A flat steel handle on the side of a small vehicle is bare metal, and a gloved hand will steady itself on it with up to 100 N. Give it a comfortable grip. The handle is 3.04 mm thick and 12 mm wide, straight for its last 78 mm, with a round end. Its back lies only 3 mm in front of a rail, so there is little room behind it. The grip goes on from the free end and must not come off in use. Damp greenhouse air, sun and soil. One per vehicle: 50 a year.

At 50 a year a mould for one small sleeve makes no sense, so it is printed in PA12 powder, which is tough enough for a hand.

The grip is a flat sleeve 74 mm long, 16 wide and 7 thick, closed at the end. Its pocket is 70 mm deep and has 0.25 mm play all round the handle for adhesive. The walls come to 1.7 mm; the back one leaves about 1 mm to the rail.

The process sets the play. Powder printing holds about ±0.3 mm, so with only 0.1 mm a side a 3.24 mm pocket could come out at 2.94 mm, 0.1 mm less than the handle's thickness. The pocket of 12.5 x 3.54 mm comes out at 12.2 x 3.24 mm or more, so at least 0.1 mm a side stays for adhesive.

Pulled off with 100 N, the bond on both flats sees 100 / (2 x 12 x 70) = 0.06 MPa.

Corners are rounded 2.5 mm along the length and 2 mm at the closed end. Two 4 mm holes cross the pocket, so that loose powder and spare adhesive can get out.

CAD program (CadQuery, mm):

```python
"""Lever grip."""

import cadquery as cq

LUG_T = 3.04
LEVER_W = 12
LEVER_GRIP = 70
GRIP_PLAY = 0.25  # on each side of the handle: powder printing can take 0.3 off the pocket, and adhesive needs the rest

pocket = (
    cq.Workplane("YZ")
    .rect(LEVER_W + 2 * GRIP_PLAY, LUG_T + 2 * GRIP_PLAY)
    .extrude(-LEVER_GRIP)
)

holes = (
    cq.Workplane("XY", origin=(-LEVER_GRIP / 2, 0, 0))
    .rarray(LEVER_GRIP / 2, 1, 2, 1)
    .circle(2)
    .extrude(LEVER_W, both=True)
)

result = (
    cq.Workplane("YZ")
    .rect(LEVER_W + 4, 7)
    .extrude(-LEVER_GRIP - 4)
    .edges("|X")
    .fillet(2.5)
    .faces("<X")
    .edges()
    .fillet(2)
    .cut(pocket)
    .cut(holes)
)
```
